- Clamps and locks a tilting plate against a post; a hand lever turns it.
- Datum: the post's outer face.
- Plate: 4.76 mm thick, lying on the datum. Its arc slot, 8.5 mm wide, has 15 mm round notches at the locking angles. Four turns back must free the plate; on return, the stud should find a notch slightly out of line.
- Post: 23.8 mm square, 8.2 mm cross hole, with an M8 x 1.25 nut 6.5 mm high on its far face.
- Lever: a hexagon socket 16.3 mm across flats and 5.8 mm deep, then a 15.6 mm round bore. It lifts 6 mm to be reset, against an M6 shoulder screw in the stud's end, 16 mm above the lever's seat.
- Loads: 1.14 kN sideways from a notch; 3 kN clamping at 6 Nm.
- 40,000 a year.

Friction alone could slip, so the stud locks by shape. A 14.8 mm step enters the 15 mm notch, led by a 1.6 mm cone that draws the notch into line. The step is 4.4 mm long, less than the plate's thickness, so the 22 mm flange above it clamps the plate. Four turns lift it 5 mm, clear of the plate. Sideways, 1,140/((14.8 − 8.5) × 2.8) = 65 MPa on its straight part; the shank's bending needs a test.

The M8 shank is 38 mm long. Clamped, it passes 7 mm beyond the nut, and after four turns back it still fills the nut's thread.

Above the flange, a hexagon 16 mm across flats and 5.5 mm high drives the lever and lets go within the 6 mm lift. A 15 mm round pilot, 16 mm high, guides the lever meanwhile. Its end is tapped M6, 13 mm deep.

With so many diameters, C10C is cold headed, not turned.

CAD program (CadQuery, mm):

```python
"""Lever stud. Origin on the cone's small end, 0.36 mm outside the post's outer face when clamped; z points away from the post.

The cone draws a notch into line, the step sits in it and the flange bears on the plate; unscrewed, it draws the step out."""

import math

import cadquery as cq

NOTCH_D = 15
LEVER_STUD_L = 38
LEVER_HEX = 16
LEVER_HEX_L = 5.5
LEVER_PILOT_D = 15
LEVER_HEAD_L = 16
GRIP_TAP_L = 13
GRIP_DRILL_L = 17
STEP_D, STEP_L, STEP_LEAD, STEP_FLANGE_D, STEP_FLANGE_T = NOTCH_D - 0.2, 4.4, 1.6, 22, 3
LEVER_ON_STUD = STEP_L + STEP_FLANGE_T
TOP = LEVER_ON_STUD + LEVER_HEAD_L


def stud(d, length):
    """The thread points to -z from the shoulder."""
    return cq.Workplane("XY").circle(d / 2).extrude(-length).faces("<Z").edges().chamfer(0.6)


head = (
    cq.Workplane("XZ")
    .polyline([
        (0, 0),
        (4, 0),
        (STEP_D / 2, STEP_LEAD),
        (STEP_D / 2, STEP_L),
        (STEP_FLANGE_D / 2, STEP_L),
        (STEP_FLANGE_D / 2, LEVER_ON_STUD),
        (LEVER_PILOT_D / 2, LEVER_ON_STUD),
        (LEVER_PILOT_D / 2, TOP),
        (0, TOP),
    ])
    .close()
    .revolve(360, (0, 0), (0, 1))
)

hexagon = (
    cq.Workplane("XY", origin=(0, 0, LEVER_ON_STUD))
    .polygon(6, LEVER_HEX / math.cos(math.pi / 6))
    .extrude(LEVER_HEX_L)
)

# tapped M6
grip_hole = (
    cq.Workplane("XZ")
    .polyline([
        (0, TOP),
        (3, TOP),
        (3, TOP - GRIP_TAP_L),
        (2.5, TOP - GRIP_TAP_L),
        (2.5, TOP - GRIP_DRILL_L + 1.5),
        (0, TOP - GRIP_DRILL_L),
    ])
    .close()
    .revolve(360, (0, 0), (0, 1))
)

result = stud(8, LEVER_STUD_L).union(head).union(hexagon).cut(grip_hole)
```
